- Post that carries one live copper bar in front of an earthed steel plate, inside a dry indoor panel board. Two posts hold each bar.
- Foot: on a 2 mm steel plate with a 5.5 mm hole on the post's axis. The plate is flat for 16 mm to each side of the axis.
- Head: the back of the bar, 25 mm in front of the plate. The bar is 20 wide and 5 thick, also with a 5.5 mm hole on the axis.
- Electrical: 230 V, 4 kV impulse; at least 8 mm along the surface from bar to plate.
- Short circuit: the bar pushes sideways with 319 N for up to 0.1 s, at mid-thickness, 27.5 mm above the foot.
- The post must not turn while its joints are tightened to 2.5 N m.
- 4,000 a year.

The post has to insulate and also act as a short cantilever. I press it in BMC, a glass-filled polyester that does not soften beside warm copper; 4,000 a year pays for the mould.

It is a hexagon, 19 across flats and 25 high. The fault gives 319 N x 27.5 mm = 8.8 N m at the foot. The section there has a modulus of about 660 mm³, so the stress is about 13 MPa. The flats also let a spanner hold the post while its screws are tightened.

Each end has a pocket for a moulded-in M5 brass insert, 8 across flats and 11 long. The two inserts leave 3 mm of solid resin between the live screw's insert and the earthed one. Around them the wall is at least 5.2 mm, and a rib of resin fills each insert's groove. Along the surface, bar and plate are 25 mm apart.

The sides taper by 1 degree from mid-height to both ends, so the post leaves both halves of the mould. The upright corners have a 1.5 mm radius.

CAD program (FreeCAD, mm):

```python
"""Insulator. A hexagonal post with a blind M5 insert in each end and solid resin between them. The origin is on the axis at mid-height, 12.5 mm above the foot"""

import math

import FreeCAD as App
import Part
from FreeCAD import Vector

INSULATOR_FLATS, INSULATOR_HEIGHT, INSULATOR_CORNER, INSULATOR_DRAFT = 19, 25, 1.5, 1  # sized for a short circuit
INSERT_FLATS, INSERT_LENGTH, INSERT_GROOVE_D, INSERT_GROOVE = 8, 11, 7, 2
OVER = App.Rotation(Vector(1, 0, 0), 180)


def hexagon(flats, z=0):
    """A hexagonal wire with a corner on +x."""
    radius = flats / 2 / math.cos(math.radians(30))
    points = [Vector(radius * math.cos(math.radians(60 * i)), radius * math.sin(math.radians(60 * i)), z)
              for i in range(6)]
    return Part.makePolygon(points + points[:1])


def make_insert():
    """A grooved hexagon, so that it neither turns nor pulls out of the insulator. Its closed end keeps the resin out of the thread"""
    blank = Part.Face(hexagon(INSERT_FLATS)).extrude(Vector(0, 0, INSERT_LENGTH))
    base = Vector(0, 0, (INSERT_LENGTH - INSERT_GROOVE) / 2)
    groove = Part.makeCylinder(INSERT_FLATS, INSERT_GROOVE, base)
    groove = groove.cut(Part.makeCylinder(INSERT_GROOVE_D / 2, INSERT_GROOVE, base))
    return blank.cut(groove)


INSERT_PLACES = [App.Placement(Vector(), end) * App.Placement(Vector(0, 0, -INSULATOR_HEIGHT / 2), App.Rotation())
                 for end in (App.Rotation(), OVER)]


def post_body():
    """The outside of an insulator, drafted both ways from its middle."""
    height = INSULATOR_HEIGHT / 2
    end_flats = INSULATOR_FLATS - 2 * height * math.tan(math.radians(INSULATOR_DRAFT))
    half = Part.makeLoft([hexagon(INSULATOR_FLATS), hexagon(end_flats, height)], True, True)
    corners = [e for e in half.Edges if abs(e.CenterOfMass.z - height / 2) < 0.01]
    half = half.makeFillet(INSULATOR_CORNER, corners)
    return half.fuse(half.mirror(Vector(0, 0, 0), Vector(0, 0, 1))).removeSplitter()


body, insert_body = post_body(), make_insert()
post = body.cut([insert_body.transformed(place.toMatrix()) for place in INSERT_PLACES])

result = post
Part.show(result)
```
